Two cranks, one at each end of a shaft, work the arms of a planting mechanism at up to 30 turns a minute.

- Shaft: 25 mm bright bar. Its end face is the datum, and the crank mustn't stand beyond it.
- A bearing's inner ring ends 21 mm inboard of the datum.
- Arm pin: a 12 mm shoulder screw with an M10 thread, 16 mm long, screwed in from the datum side, parallel to the shaft and 40 mm from its axis.
- Torque: an overload device limits the shaft to 220 N m. If one side jams, a single crank takes it all.
- Both cranks must stand at the same angle, without setting by eye, and come off for bearing changes.
- Soil dust and damp; 120 a year.

With the push square to the throw, one pin sees 220 / 0.04 = 5.5 kN. Near dead centre a jam can load it harder before the overload device lets go: 11 kN where the push lies 30 degrees from the throw. The plate has 27 x 20 mm beside the pin's hole, so that pulls with 20 MPa there. The arm sits on the pin's 10 mm shoulder, 15 mm from the plate's middle, and so bends the plate as well: 11,000 x 15 / (27 x 20² / 6) = 92 MPa. Together that is 112 MPa, a third of S355's yield. The 21 mm of room and the 16 mm thread settle the thickness: 20 mm plate holds the whole thread and clears the bearing by 1 mm.

I laser-cut the outline from S355, then ream the 25.02 mm bore and drill and tap M10 at 40 mm. The body is 50 mm wide at the shaft and narrows to 37 mm at the pin.

An 8 mm hole crosses plate and shaft at right angles to the throw, for a spring pin. Because its position is drilled in a jig, it sets the angle of both cranks, and the pin drives out for service. The hole also lines up with a crank that is half a turn out, which would put its arm pin 80 mm from its place. So the plate has a punch mark 18 mm from the shaft's axis, toward the arm pin, in both faces, because one pattern serves both ends. I ask the shaft's designer for the same mark, 2 mm wide and 0.5 mm deep, in each end face: 9 mm from the axis, square to the cross hole, and on the same side at both ends. A crank goes on with its mark beside the shaft's. At 220 N m each of its two shear planes carries 220 / 0.025 = 8.8 kN, under half of what such a pin bears. The hole leaves 6 mm of plate on either side. A keyway would locate the crank too, but wouldn't hold it endways.

The model, in FreeCAD:

```python
"""Crank."""

import math

import FreeCAD as App
import Part
from FreeCAD import Vector

X = Vector(1, 0, 0)
Y = Vector(0, 1, 0)
SHAFT_D = 25
THROW = 40
CRANK_T = 20
CROSS_PIN = 8


def side_view(x, v):
    """The point at x whose y and z are the two parts of v."""
    return Vector(x, v[0], v[1])


def outline(*corners):
    """A polygon in y and z; each corner is rounded to the radius that is its third number."""
    points = [side_view(0, c) for c in corners]
    arcs = []
    for i, p in enumerate(points):
        r = corners[i][2]
        a = (points[i - 1] - p).normalize()
        b = (points[(i + 1) % len(points)] - p).normalize()
        half = a.getAngle(b) / 2
        reach = r / math.tan(half)
        middle = p + (a + b).normalize() * (r / math.sin(half) - r)
        arcs.append((p + a * reach, middle, p + b * reach))
    edges = []
    for i, (start, middle, end) in enumerate(arcs):
        edges.append(Part.Arc(start, middle, end).toShape())
        edges.append(Part.LineSegment(end, arcs[(i + 1) % len(arcs)][0]).toShape())
    return Part.Face(Part.Wire(edges))


def plate(shape, t):
    """A plate from x = 0 to t whose outline is drawn in y and z."""
    return shape.extrude(X * t)


def holes(sites, d, depth):
    """Cutters for holes; each site is a point and the way out of the hole."""
    return [Part.makeCylinder(d / 2, depth + 1, point - way * depth, way) for point, way in sites]


def pierce(points, d, depth=200):
    """Holes along x at points given in y and z."""
    return holes([(side_view(depth / 2, p), X) for p in points], d, depth)


crank = plate(outline((-25, -25, 20), (25, -25, 20), (25, 18, 30), (14, THROW + 16, 12), (-14, THROW + 16, 12), (-25, 18, 30)), CRANK_T)
cutters = pierce([(0, 0)], SHAFT_D + 0.02)
cutters += pierce([(0, THROW)], 10)
cutters += holes([(Vector(CRANK_T / 2, 25, 0), Y)], CROSS_PIN, 51)
cutters += holes([(Vector(0, 0, 18), X * -1), (Vector(CRANK_T, 0, 18), X)], 2, 0.5)  # punch marks, which go beside the one in the shaft's end
for cutter in cutters:
    crank = crank.cut(cutter)

result = crank
Part.show(result)
```
